Datum: the arm's axis at its hinge face; x runs out along the arm, heights are above the axis.

- Stops the shut latch lever of a folding drone arm from shaking open. A thumb releases it.
- Seat: an aluminium flat 15.5 mm high and 10.8 mm wide, free from x = 10 to 15, with 4.5 mm of metal under it. Beyond x = 15 lies a tube of 15 mm radius.
- Shut lever: two cheeks, 6.0 mm apart and 2.4 mm thick, with their tops at 27 mm from x = 23 to 40. The window between them is open to x = 31.
- A 3 mm pin crosses the window at x = 14, height 20.5 mm.
- The lever holds itself over centre, so only vibration loads the catch.
- Outdoors, opened daily; 400 a year.

The free space is the window between the cheeks, so the catch stands inside it and hooks over one cheek. Base, spring leaf and barb are one nylon print.

The base is 1.5 mm thick and held by one M2.5 screw at x = 12.4. The screw's 1.5 mm head then passes 0.5 mm under the cross pin. The base reaches out over the tube, 0.5 mm clear of it, to the leaf at x = 22 to 27.

The leaf is 1.4 mm thick and stands 0.2 mm inside the cheek. Its barb sticks out 1 mm, so it overlaps the cheek by 0.8 mm, and hooks 0.2 mm above it. A slope on top lets the closing lever push it aside. Bending 0.8 mm over 10.2 mm strains the root by about 1.6 %. I print it on its end, so that the leaf bends along the layers. Its tip rises 4.5 mm above the lever for the thumb.

The model, in CadQuery:

```python
"""Safety catch. Its barb snaps over a cheek of the shut lever; the thumb pushes it aside."""

import cadquery as cq

CLEAR = {2: 2.4, 2.5: 2.9, 3: 3.4, 4: 4.5}  # clearance holes
SHOULDER_D = 31
LEVER_TOP = 27
SAFETY_X, SAFETY_HALF, SAFETY_BASE, SAFETY_T, SAFETY_BARB, SAFETY_TOP = (10, 22, 24, 27), 2.8, 1.5, 1.4, 1, 31.5  # the catch in the lever's window; along x: its base, leaf, barb and end
SAFETY_SCREW_X = 12.4

(start, leaf, barb, end), seat, face = SAFETY_X, SHOULDER_D / 2, SAFETY_HALF
top, back, hook = seat + SAFETY_BASE, SAFETY_HALF - SAFETY_T, LEVER_TOP + 0.2

base = (
    cq.Workplane("XY", origin=(start, 0, seat))
    .box(end - start, 2 * SAFETY_HALF, SAFETY_BASE, centered=(False, True, False))
    .edges("|Z")
    .fillet(0.5)
    .faces(">Z")
    .workplane(origin=(SAFETY_SCREW_X, 0, top))
    .hole(CLEAR[2.5])
)
spring = (
    cq.Workplane("YZ", origin=(leaf, 0, 0))
    .polyline([(back - 1, top), (face, top), (face, SAFETY_TOP), (back, SAFETY_TOP), (back, top + 1)])
    .close()
    .extrude(end - leaf)
    .edges("|X")
    .edges(">Z")
    .fillet(0.5)
)
catch = (
    cq.Workplane("YZ", origin=(barb, 0, 0))
    .polyline([(face, hook), (face + SAFETY_BARB, hook), (face + SAFETY_BARB, hook + 0.5), (face, hook + 3)])
    .close()
    .extrude(end - barb)
)

result = base.union(spring).union(catch)
```
